Rear half of a toy robot's body. Datum: x from the middle, y back from the joint with the front half, z from the floor; points are (x, z) in mm.
- Front half: screws from behind at (±26, 173.5), (±26, 118.4), (0, 91.3)
- Rocker, moved by the thighs' cranks, on a post at (0, 109.3) from y −5.7 to −14.3, with a sixth screw
- Head: 17 mm neck on the z axis, resting at z 183 on a ring 22 across; stop lug reaches radius 14
- Arms: 10 mm pegs at (±41.4, 162), splayed 3°; inside the body a lug on each reaches radius 10.2 and stops the swing at ±90°
- Pelvis: wedge 31.8 long at z 100, 8 thick at y 0, 7 at y 14; thighs swing beside it
- Main board: (±28.8, 140.8 ± 11.3), y 25.6
- Port board: (±21, 128.6), y 35.55; switch at x −11, micro USB at x 11
- Neck drive: (±25.5, 162.5), y 32
- Cell 37 × 8 × 20; cover with M2.5 screws at (±27.8, 144)
- 110 N on the head, shared with the front half; 90 N of pull on each hand; 0.34 N m of twist on the neck and on each shoulder and hip, against their stops
- Indoors; 100,000 yearly

Nearly every neighbour is screwed or laid in along y, so I mould this half in ABS and draw it along y. Bosses, ribs and wells all point that way, and the neck and shoulder bearings are half bores open at the joint, so the tool needs no slides.

The outer walls are 1.8 mm, and 2.5 mm in the raised field above the cover; the cell bay's walls are 1.4 mm and the floor of the cover's recess is 1.5 mm. The case screws run down 5 mm wells in 7.4 mm tubes, and a socket 1 mm deep at each tube's end centres the front half's post. The head's half share, 55 N, lands on about 72 mm² of roof, or 0.8 MPa. Outside the stop lug's sweep the roof is thickened down to z 179.6 and tied by webs to the upper screw tubes. Ribs in this half stop the lugs of head and arms: the 0.34 N m twist puts 27 N on the head's rib and 42 N on an arm's, under 10 MPa on either. A 90 N pull on a hand puts 45 N on this half of the shoulder bearing, or 2.5 MPa, but it hangs 11 mm outside the bearing's middle. That adds 1 N m of tilt on a bearing only 3.6 mm long, so the pull must still be tried on moulded bodies.

The cell gets a bay 47 × 20.8 mm sunk from behind, which walls it off from the boards; only a window for its plug is open. Two ribs hold it endways. The cover's screws go into seats for brass inserts, since bare ABS threads would wear with each opening. The crotch walls carry wedge-shaped seats, which the case screws pull tight on the pelvis. A hip's 0.34 N m twist turns the pelvis in them, with under 6 MPa even if one wall takes it all.

The part in CadQuery (millimetres):

```python
"""Torso back."""

import math
import cadquery as cq

WALL, DRAFT, BOSS_DRAFT, LEAD_IN = 1.8, 1.0, 0.6, 0.3
HIP_Z = 100
SHOULDER_Z = 162
ARM_SPLAY = 3
TORSO = [
    (84.6, -2.5, 2.5, 3, 3, 0.3), (85.1, -9, 9, 9, 9, 0.5), (87, -16, 15, 14, 14, 0.6), (90, -21, 20, 16.5, 16.5, 0.6), (93, -24.5, 23.5, 20.5, 20.5, 0.6), (96, -27, 26, 27.5, 27.5, 0.55),
    (101.5, -30, 31, 34, 34, 0.55), (110, -33, 41, 37.8, 37.8, (0.6, 0.5)), (123, -35.8, 57, 40, 40, (0.65, 0.45)), (141, -38.8, 62, 41.3, 41.3, (0.65, 0.45)),
    (158, -41, 62, 41.4, 41.4, (0.65, 0.45)), (168, -41, 61.5, 41, 41, (0.65, 0.45)), (175, -39.3, 60, 40, 40, (0.65, 0.45)), (179.5, -34.5, 57, 37.3, 37.3, (0.65, 0.45)),
    (181.7, -26, 48, 31, 31, (0.6, 0.45)), (182.7, -13, 20, 16, 16, 0.3), (183, -3, 3, 3, 3, 0),
]
PACK = [(35, 185), (43.3, 170), (45.5, 156), (43, 123)]  # the backpack's rear face, (y, z)
PACK_PLATE, PACK_PLATE_TOP = 0.7, 174  # the door and the field above it stand proud
LOWER_BACK = [(27, 122), (26, 106), (19, 88)]
CROTCH, CROTCH_WALL = 15.3, 2
BACK_ARCH = [(0, 113.4), (7, 113.3), (13.5, 112.9), (18, 110.2), (20.6, 104), (22, 96), (26, 80)]  # the thigh's way into the torso's back, (y, z)
PILOT, PASS_D, WELL_D, POST_D, TUBE_D, SPIGOT, SEAT = 1.75, 2.5, 5, 4.5, 7.4, 1, 2.8  # bosses for 2.2 mm tapping screws
LIGHT_PRESS = 0.02
TORSO_SCREWS = [(s * x, z) for x, z in ((26, 173.5), (26, 118.4)) for s in (1, -1)] + [(0, 91.3)]
BOARD = 1.6
MAIN_AT = (0, 25.6, 140.8)
MAIN_HOLES = [(x, z) for x in (-28.8, 28.8) for z in (-11.3, 11.3)]
PORT_AT = (0, 33.95, 128.6)
PORT_HOLES = [(-21, 0), (21, 0)]
JST = {"Small": (5.9, 4.5, 6, 8), "Wide": (13.9, 4.5, 6, 8), "Slim": (8, 2.9, 4.25, 6.3)}  # PH-2, PH-6 and SH-6: the socket's length, width and height, and the height with its plug
CELL_SOCKETS = {"cell": (-19.15, 6.3, "Small")}  # on the main board's back, in a window of the cell's bay
CELL, CELL_AT = (37, 8, 20), (4.5, 35.5, 145)  # 802035 lithium polymer pouch with its protection board; swollen by a tenth it still lies below the door's rim
BAY, BAY_FLOOR = (47, 20.8), 31.5
DOOR_Y, DOOR_Z, DOOR_WALL = 40.5, (134, 160), 1.6
DOOR_SCREWS, DOOR_THREAD, DOOR_SCREW, DOOR_WAIST = [(s * 27.8, DOOR_Y, 144) for s in (1, -1)], 2.5, 10, (1.9, 6.5)  # captive M2.5 screws: length, and diameter and length of the waist
KEEPER, INSERT, INSERT_SUNK = (4.8, DOOR_WAIST[0] - LIGHT_PRESS, 0.5), (3.5, 4), 4.5  # their retaining washers, and the heat-set inserts that they go into
SWITCH_X = -11
SWITCH = (12.7, 6.4, 6.7)
SWITCH_TRAVEL = 2.2
KNOB = (3.9, 2.9, 3)
USB_X, USB = 11, (8, 6.8, 2.9)  # upright micro USB B receptacle with through-hole legs, over its flared mouth
SWITCH_AT, USB_AT = ((x, PORT_AT[1] + BOARD + size[1], PORT_AT[2]) for x, size in ((SWITCH_X, SWITCH), (USB_X, USB)))
SHOULDER_PEG = 10
WRIST_PEG = 7
RING_GAP = 1.25
SHOULDER_IN, SHOULDER_OUT = 37.8, 41.4  # the faces of its bearing
RETAINER_T = {SHOULDER_PEG: 2.6, WRIST_PEG: 2.2}
STOP_LUG = {SHOULDER_PEG: (6, 10.2), WRIST_PEG: (3, 6.4)}
STOP_RIB, STOP_R = 2.6, 8.1  # the ribs that end the arms' and the head's swing
LINK_Y = 14
PELVIS_D = (8, 7)
ROCKER_Z = 109.3
ROCKER_Y = -5.7
ROCKER_HUB = 8.6
NECK_EAR_X = 25.5
NECK_EAR_Y = 32
NECK_EAR_Z = 162.5
JOURNAL_D = 17
FLANGE_Z = (178.9, 180.8)
LUG = (6, 14)
ROOF_Z = 179.6  # the torso's roof is thick down to here, between the upper screws
X, Y, Z = cq.Vector(1, 0, 0), cq.Vector(0, 1, 0), cq.Vector(0, 0, 1)


def slope(degrees):
    return math.tan(math.radians(degrees))


def oval(left, right, front, back, full, count=32):
    """Points (x, y) round a section; full(x, y) is its fullness in that quarter."""
    points = []
    for k in range(count):
        c, s = math.cos(a := (k + 2.5) * 2 * math.pi / count), math.sin(a)
        r = math.sqrt(2 / (1 + math.sqrt(1 - full(c, s) * (2 * c * s) ** 2)))
        points.append((r * c * (right if c > 0 else left), r * s * (back if s > 0 else front)))
    return points


def level_rings(rows):
    """Rings from level rows."""
    rings = []
    for z, front, back, left, right, full in rows:
        ahead, behind = full if isinstance(full, tuple) else (full, full)
        rings.append([cq.Vector(x, y, z) for x, y in oval(left, right, -front, back, lambda c, s: behind if s > 0 else ahead)])
    return rings


def even(rings, pitch):
    """Rings at even steps, on curves that pass through the given ones and never overshoot them."""
    flat = [[v for p in ring for v in p.toTuple()] for ring in rings]
    steps = [math.dist(a, b) / math.sqrt(len(a) / 3) for a, b in zip(flat, flat[1:])]
    rates = [[(v - u) / h for u, v in zip(a, b)] for a, b, h in zip(flat, flat[1:], steps)]
    slopes = [rates[0], *([2 * p * q / (p + q) if p * q > 0 else 0 for p, q in zip(a, b)] for a, b in zip(rates, rates[1:])), rates[-1]]
    out, count = [], math.ceil(sum(steps) / pitch)
    for i in range(count + 1):
        s, k = i * sum(steps) / count, 0
        while k < len(steps) - 1 and s > steps[k]:
            s, k = s - steps[k], k + 1
        t, h = s / steps[k], steps[k]
        r = [(1 + 2 * t) * (1 - t) ** 2 * a + t * (1 - t) ** 2 * h * p + t * t * (3 - 2 * t) * b + t * t * (t - 1) * h * q for a, b, p, q in zip(flat[k], flat[k + 1], slopes[k], slopes[k + 1])]
        out.append([cq.Vector(*r[j:j + 3]) for j in range(0, len(r), 3)])
    return out


def hull(rings, wall=0.0, pitch=4.0):
    """A smooth solid through closed rings of points; with a wall, the room inside it."""
    rings = even(rings, pitch)
    if wall:
        last, n = len(rings) - 1, len(rings[0])
        normal = lambda i, j: (rings[i][(j + 1) % n] - rings[i][j - 1]).cross(rings[min(i + 1, last)][j] - rings[max(i - 1, 0)][j]).normalized()
        inner = [[p - normal(i, j) * wall for j, p in enumerate(ring)] for i, ring in enumerate(rings)]
        for i in (0, last):  # the ends stay flat
            a, b, c = rings[i][0], rings[i][n // 3], rings[i][2 * n // 3]
            way, middle = (b - a).cross(c - a).normalized(), sum(inner[i], cq.Vector(0, 0, 0)) * (1 / n)
            inner[i] = [p - way * (p - middle).dot(way) for p in inner[i]]
        rings = inner
    return cq.Solid.makeLoft([cq.Wire.assembleEdges([cq.Edge.makeSpline(ring, periodic=True, parameters=list(range(len(ring) + 1)))]) for ring in rings])


def block(x0, x1, y0, y1, z0, z1):
    return cq.Solid.makeBox(x1 - x0, y1 - y0, z1 - z0, cq.Vector(x0, y0, z0))


def post(at, way, d, length, draft=0.0):
    """A round post or pin from a point; with draft it grows along its way."""
    at, far = cq.Vector(at), d / 2 + length * slope(draft)
    solid = cq.Solid.makeCone(d / 2, far, length, at, way) if draft else cq.Solid.makeCylinder(d / 2, length, at, way)
    return solid.rotate(at, at + way, 37)


def turned(at, way, points):
    """A solid of revolution: (radius, height) along way."""
    solid = cq.Workplane("XZ").polyline(points).close().revolve(360, (0, 0, 0), (0, 1, 0)).val()
    return solid.rotate(cq.Vector(0, 0, 0), Z, 37).moved(cq.Location(cq.Plane(origin=at, normal=way)))


def both_sides(half):
    """A whole outline from its +x half."""
    return [*half, *((-p[0], *p[1:]) for p in reversed(half) if p[0])]


def polygon_face(points):
    return cq.Face.makeFromWires(cq.Wire.makePolygon(points, close=True))


def prism(points, way, length, draft=0.0):
    """A polygon drawn out along way; with draft it shrinks."""
    points = [cq.Vector(p) for p in points]
    face = polygon_face(points)
    if not draft:
        return cq.Solid.extrudeLinear(face, way * length)
    moved, turn = [], 1 if face.normalAt().dot(way) > 0 else -1
    for a, b, c in zip(points[-1:] + points, points, points[1:] + points[:1]):
        m, n = (way.cross((q - p).normalized()) * turn for p, q in ((a, b), (b, c)))
        moved.append(b + way * length + (m + n) * (length * slope(draft) / (1 + m.dot(n))))
    walls = [polygon_face([points[k - 1], points[k], moved[k], moved[k - 1]]) for k in range(len(points))]
    return cq.Solid.makeSolid(cq.Shell.makeShell([face, *walls, polygon_face(moved)]))


def pocket(centre, wide, high, way, depth, draft=DRAFT):
    """A rectangular block from centre along +y or -y, narrowing by draft."""
    x, y, z = centre
    return prism([(x + a * wide / 2, y, z + b * high / 2) for a, b in ((-1, -1), (1, -1), (1, 1), (-1, 1))], way, depth, draft)


def screw_tube(at):
    return post(at, Y, TUBE_D, 60, BOSS_DRAFT)


def screw_well(at):
    socket, r = POST_D / 2 + 0.12, WELL_D / 2
    return turned(at, Y, [(0, -0.5), (socket + LEAD_IN, -0.5), (socket + LEAD_IN, 0), (socket, LEAD_IN), (socket, SPIGOT), (PASS_D / 2, SPIGOT), (PASS_D / 2, SEAT), (r, SEAT), (r + 60 * slope(BOSS_DRAFT), SEAT + 60), (0, SEAT + 60)])


def screw_post(at):
    return post(at, Y, POST_D, 50, BOSS_DRAFT)


def screw_pilot(at, depth):
    """A hole with a lead-in at its mouth."""
    r = (PILOT + 0.1) / 2
    return turned(at, Y, [(0, -0.5), (r + LEAD_IN, -0.5), (r + LEAD_IN, 0), (r, LEAD_IN), (r - depth * slope(BOSS_DRAFT), depth), (0, depth)])


def within(body, features):
    """Bosses and ribs, ending in the middle of a shell's wall."""
    return [solid for feature in features for solid in feature.intersect(body).clean().Solids()]


SHOULDER = {s: cq.Location((s * SHOULDER_OUT, 0, SHOULDER_Z), (0, 1, 0), -s * ARM_SPLAY) for s in (1, -1)}  # x runs along its axis


def behind_pack(wall):
    """All that lies behind the backpack and the small of the back."""
    side = lambda y, z, dy, dz: (y - wall * dy, z + wall * dz)
    top, crest, peak, foot = (side(*p, *way) for p, way in zip(PACK, ((0.8, -0.6), (1, -0.3), (1, 0), (1, 1))))
    waist, small, seat = (side(*p, *way) for p, way in zip(LOWER_BACK, ((1, 1), (1, 0.2), (0.9, 0.5))))
    return (
        cq.Workplane("YZ", origin=(-60, 0, 0))
        .moveTo(*top)
        .threePointArc(crest, peak)
        .lineTo(*foot)
        .lineTo(*waist)
        .threePointArc(small, seat)
        .lineTo(80, 80)
        .lineTo(80, 195)
        .lineTo(35, 195)
        .close()
        .extrude(120)
        .val()
    )


def torso_hull(wall=0.0):
    rings = level_rings(TORSO)
    rings[-4:-1] = [[p - Z * (max(p.y, 0) * slope(DRAFT)) for p in ring] for ring in rings[-4:-1]]  # the shoulders fall toward the back
    return hull(rings, wall, 2.8)


def door_box(more):
    low, high = DOOR_Z
    return pocket((0, DOOR_Y - more, (low + high) / 2), 90, high - low + 2 * more, Y, 12, -2)


def bay_box(more):
    return pocket((0, BAY_FLOOR - more, CELL_AT[2]), BAY[0] + 2 * more, BAY[1] + 2 * more, Y, 14, -DRAFT)


def pack_body(wall=0.0):
    low, high = DOOR_Z[0], PACK_PLATE_TOP
    if wall:
        return torso_hull(wall).cut(behind_pack(wall)).clean()
    around_plate = behind_pack(0).cut(block(-70, 70, 0, 90, low + 0.1, high)).clean()
    return torso_hull().cut(behind_pack(-PACK_PLATE), around_plate).clean()


def torso_body(wall=0.0):
    return pack_body(wall).cut(door_box(0.85 * wall)).clean().cut(bay_box(0.8 * wall)).clean()


def hip_arch(side):
    """The thigh's way into one half of the torso."""
    outline = [(-2, BACK_ARCH[0][1] + 0.16), *BACK_ARCH[1:], (-2, BACK_ARCH[-1][1])]
    return prism([(side * (CROTCH + y * slope(BOSS_DRAFT)), y, z) for y, z in outline], X * side, 60)


ROCKER_MEET = (0, ROCKER_Y - ROCKER_HUB - 0.2, ROCKER_Z)


def pelvis_seat():
    """The seats in the crotch's walls; the torso's screws draw them tight on the pelvis, whose draft makes it a little larger there."""
    hip, rod = (d / 2 for d in PELVIS_D)
    s = (hip - rod) / LINK_Y
    c = math.sqrt(1 - s * s)
    return (  # a wedge about the hip pins and the link rod
        cq.Workplane("YZ", origin=(-CROTCH - 2, 0, HIP_Z))
        .moveTo(hip * s, hip * c)
        .threePointArc((-hip, 0), (hip * s, -hip * c))
        .lineTo(LINK_Y + rod * s, -rod * c)
        .threePointArc((LINK_Y + rod, 0), (LINK_Y + rod * s, rod * c))
        .close()
        .extrude(2 * CROTCH + 4)
        .val()
    )


def torso_bores():
    """The bearings of the shoulders and the neck."""
    return [*(post((s * 2, 0, 0), X * -s, SHOULDER_PEG + 0.3, SHOULDER_OUT - SHOULDER_IN + 3).moved(SHOULDER[s]) for s in (1, -1)), post((0, 0, FLANGE_Z[0]), Z, JOURNAL_D + 0.3, 8)]


def roof():
    """The thick roof that bears the head, tied by two webs to the upper screws' posts."""
    x, z = TORSO_SCREWS[0]
    half = [(0, ROOF_Z + 6), (x + 0.6, ROOF_Z + 6), (x + 0.6, z + 1.5), (x - 0.6, z + 1.5), (x - 0.6, ROOF_Z)]
    return prism([(a, 0, b) for a, b in both_sides(half)[1:]], Y, 46, -BOSS_DRAFT).cut(post((0, 0, z), Z, 2 * LUG[1] + 0.6, 15)).clean()


def torso_half(crotch_top, middle):
    """One half of the torso's wall, with the bearings of neck, shoulders and pelvis."""
    crotch = [prism([(s * x, 0, z) for x, z in ((CROTCH - CROTCH_WALL + 0.2, 80), (CROTCH + 0.6, 80), (CROTCH + 0.6, crotch_top), (CROTCH - CROTCH_WALL + 0.2, crotch_top))], Y, 40, -BOSS_DRAFT) for s in (1, -1)]
    deep = SHOULDER_OUT - SHOULDER_IN
    reach, start = deep + RING_GAP + RETAINER_T[SHOULDER_PEG], STOP_LUG[SHOULDER_PEG][0] / 2
    collars = []
    for s in (1, -1):
        collar = pocket((s * (3 - deep), 0, 0), 6, SHOULDER_PEG + 4, Y, 45, -BOSS_DRAFT)
        stops = [pocket((s * (5 - reach), start, k * STOP_R), 10, STOP_RIB, Y, 39, -BOSS_DRAFT) for k in (1, -1)]  # the arms' stops
        collars.append(collar.fuse(*stops).clean().moved(SHOULDER[s]))
    recesses = [post((-s * 0.15, 0, 0), X * s, SHOULDER_PEG + 6, 2, 30).moved(SHOULDER[s]) for s in (1, -1)]
    pads = [post((-s * 1.2, 0, 0), X * s, SHOULDER_PEG + 4, 1.15).moved(SHOULDER[s]) for s in (1, -1)]

    half = torso_body().cut(*recesses).clean()
    half = half.fuse(*pads).clean()
    half = half.cut(block(-350, 350, -300, 0, -350, 350)).clean()
    half = half.cut(torso_body(WALL)).clean()
    half = half.fuse(*within(middle, [*crotch, *collars, roof()])).clean()
    half = half.cut(hip_arch(1), hip_arch(-1)).clean()
    half = half.cut(pelvis_seat()).clean()
    return half.cut(*torso_bores()).clean()


def rocker_ribs(at):
    """A rib across the rocker's post, and one above it that bears the cranks' load."""
    x, y, z = at
    return pocket(at, TUBE_D + 4, 1.2, Y, 45, -BOSS_DRAFT).fuse(pocket((x, y, z + 4.5), 1.2, 9, Y, 45, -BOSS_DRAFT)).clean()


def panel_part(at, size, through):
    """A collar on the backpack's wall that steadies the switch or the charge socket, and the room in it."""
    x, y, z = at
    return pocket((x, y - 1.8, z), size[0] + 2.8, 2 * (DOOR_Z[0] - z) - 1.2, Y, 8, -DRAFT), pocket((x, y - 2, z), size[0] + 0.3, size[2] + 0.3, Y, 2.1 + through, 0)


def insert_hole(at):
    """The room for a door screw's washer, and below it the seat of its insert."""
    r, (seat, deep), tip = KEEPER[0] / 2 + 0.2, INSERT, DOOR_SCREW - DOOR_WALL + 0.7
    return turned(at, -Y, [(0, -0.5), (r + 0.06, -0.5), (r, INSERT_SUNK), (seat / 2, INSERT_SUNK), (seat / 2, INSERT_SUNK + deep), (DOOR_THREAD / 2 + 0.15, INSERT_SUNK + deep), (DOOR_THREAD / 2 + 0.15, tip), (0, tip)])


def make_torso_back():
    x0, y0, z0 = MAIN_AT
    board_posts = [(x0 + x, y0, z0 + z) for x, z in MAIN_HOLES]
    port_posts = [(PORT_AT[0] + x, PORT_AT[1] + BOARD, PORT_AT[2] + z) for x, z in PORT_HOLES]
    neck_posts = [(s * NECK_EAR_X, NECK_EAR_Y, NECK_EAR_Z) for s in (1, -1)]
    meets = [(x, 0, z) for x, z in TORSO_SCREWS] + [ROCKER_MEET]
    fittings = [panel_part(SWITCH_AT, SWITCH, 0), panel_part(USB_AT, USB, 3)]
    (socket_x, socket_z, kind), = CELL_SOCKETS.values()
    inside = [
        *(screw_tube(at) for at in meets),
        *(screw_post(at) for at in board_posts + port_posts + neck_posts),
        *(post((x, y - DOOR_SCREW - 0.3, z), Y, TUBE_D, 12, BOSS_DRAFT) for x, y, z in DOOR_SCREWS),
        rocker_ribs((0, ROCKER_Y + 0.2, ROCKER_Z)),  # the rocker's shoulder
        *(pocket((s * (LUG[1] - STOP_RIB / 2), LUG[0] / 2, FLANGE_Z[1] + 0.7), STOP_RIB, 4.6, Y, 45, -BOSS_DRAFT) for s in (1, -1)),  # the head's stops
        *(collar for collar, _ in fittings),
    ]
    cell_ribs = [pocket((CELL_AT[0] - CELL[0] / 2 - 1.3, BAY_FLOOR - 0.3, CELL_AT[2] + k * 3.5), 1.6, 1.4, Y, 6) for k in (1, -1)]  # the cell lies between these ribs and the bay's end
    pilots = [screw_pilot(at, deep) for posts, deep in ((board_posts, 12), (neck_posts, 8), (port_posts, 6)) for at in posts]
    knob_slot = pocket((SWITCH_AT[0], SWITCH_AT[1] - 1, SWITCH_AT[2]), KNOB[0] + SWITCH_TRAVEL + 0.6, KNOB[1] + 0.6, Y, 6, 0)
    window = pocket((x0 + socket_x, BAY_FLOOR + 0.5, z0 + socket_z), JST[kind][1] + 1, JST[kind][0] + 1, -Y, 2.5, 0)  # the window for the cell's socket

    middle = torso_body(WALL / 2)
    torso = torso_half(HIP_Z + 16, middle)
    torso = torso.fuse(*within(middle, inside)).clean()
    torso = torso.fuse(*cell_ribs).clean()
    torso = torso.cut(*(screw_well(at) for at in meets)).clean()
    torso = torso.cut(*pilots).clean()
    torso = torso.cut(*(insert_hole(at) for at in DOOR_SCREWS)).clean()
    torso = torso.cut(*(room for _, room in fittings)).clean()
    torso = torso.cut(knob_slot).clean()
    return torso.cut(window).clean()


result = cq.Workplane(obj=make_torso_back())
```
